- Job: closes one side of a welded, sealed robot hull (IP64, outdoors). 300 a year.
- Datum: the wall's lower front corner; x rearward, z up, in mm.
- Welded to a U-shaped floor sheet, 822 long and 148 high outside, with 5 mm outer corner radii; also to five cross members and to a rim on top, which carries 20 kg of payload.
- An 8 mm plate, bedded in sealant outside, carries all suspension loads.
- M10 studs in that plate take nuts inside the hull, on steel spacers 17 across and 4 long that bear on the plate: x 15 + 122.5k, z 14 and x 94 + 122.5k, z 98.5 (k = 0 to 5); x 365 and 541, z 95.5.
- M4 screws: x 93 + 128k, z 14 (five); x 152 + 245.5k, z 101 (three); x 186, z 93.5.
- M5 screws: x 254 and 298, z 59 and 97; four at 45° on a 70 circle round x 788.5, z 61.
- A 50 mm spigot passes at that centre.

The outer plate carries the suspension loads, so this wall has only to seal, to hold up the rim with its payload and to weld well. I use 2 mm 5052-H32, laser cut flat, with every hole cut in the same run as the outline. Its lower corners have the floor's 5 mm radius, so the weld seam follows one edge.

The stud holes are 19 mm. The 17 mm spacers pass through with 1 mm all round, which sealant fills, and stand 2 mm proud inside. The nuts therefore clamp the thick plate and not thin, painted sheet.

A welded tub is not accurate enough to locate anything, so all other holes are loose too: 5 mm for M4, 6 mm for M5 and 51 mm for the 50 mm spigot. The outer plate sets the positions. The wall is powder coated with the rest of the tub after welding.

CAD program (CadQuery, mm):

```python
"""Hull wall, drawn flat in the side view: x rearward, y up (the brief's z), thickness along z. The brief's datum, the lower front corner, lies at (80, 86)."""

import math
import cadquery as cq

ROLLER_XS, ROLLER_Z = (445, 621), 181.5
IDLER_Z = 164
HULL_FRONT, HULL_REAR = 80, 902
HULL_BOTTOM, HULL_TOP = 86, 234
HULL_T = 2
BEND_R = 3
MEMBER_XS = [173 + 128 * k for k in range(5)]
MEMBER_Z = 100
PLATE_SCREWS = [(x, MEMBER_Z) for x in MEMBER_XS] + [(232 + 245.5 * k, 187) for k in range(3)]
CLIP_AT = (266, 179.5)
STATION = 122.5
PIVOT_XS, PIVOT_Z = [95 + STATION * k for k in range(6)], 100
STUD_WAY = 19
SHOCK_TOP_BACK, SHOCK_TOP_Z = 79, 184.5
BLOCK_X = 323
BLOCK_LOCK = 33
BLOCK_SCREWS = [(BLOCK_LOCK + dx, dz) for dx in (-22, 22) for dz in (-19, 19)]
SPROCKET = (868.5, 147)
HOUSING_SPIGOT_D = 50
REDUCER_CIRCLE = 70


def step(point, heading, length):
    """The point that lies a length away in the side view; headings are degrees from +X toward +Y."""
    return (point[0] + length * math.cos(math.radians(heading)), point[1] + length * math.sin(math.radians(heading)))


def circle_of(diameter, count, start=0):
    return [step((0, 0), start + k * 360 / count, diameter / 2) for k in range(count)]


REDUCER_HOLES = circle_of(REDUCER_CIRCLE, 4, 45)
FLOOR_LINE = [(HULL_FRONT, HULL_TOP), (HULL_FRONT, HULL_BOTTOM), (HULL_REAR, HULL_BOTTOM), (HULL_REAR, HULL_TOP)]
SHOCK_TOPS = [(x + SHOCK_TOP_BACK, SHOCK_TOP_Z) for x in PIVOT_XS]
STUD_HOLES = [(x, PIVOT_Z) for x in PIVOT_XS] + [(x, ROLLER_Z) for x in ROLLER_XS] + SHOCK_TOPS
DRIVE_HOLES = [(SPROCKET[0] + dx, SPROCKET[1] + dz) for dx, dz in REDUCER_HOLES]
BLOCK_HOLES = [(BLOCK_X + dx, IDLER_Z + dz) for dx, dz in BLOCK_SCREWS]

wall = (
    cq.Workplane("XY")
    .polyline(FLOOR_LINE)
    .close()
    .extrude(HULL_T)
    .edges("|Z")
    .edges("<Y")
    .fillet(BEND_R + HULL_T)
)
for points, diameter in ((STUD_HOLES, STUD_WAY), (PLATE_SCREWS + [CLIP_AT], 5), (DRIVE_HOLES + BLOCK_HOLES, 6), ([SPROCKET], HOUSING_SPIGOT_D + 1)):
    wall = wall.cut(cq.Workplane("XY").pushPoints(points).circle(diameter / 2).extrude(HULL_T))

result = wall
```
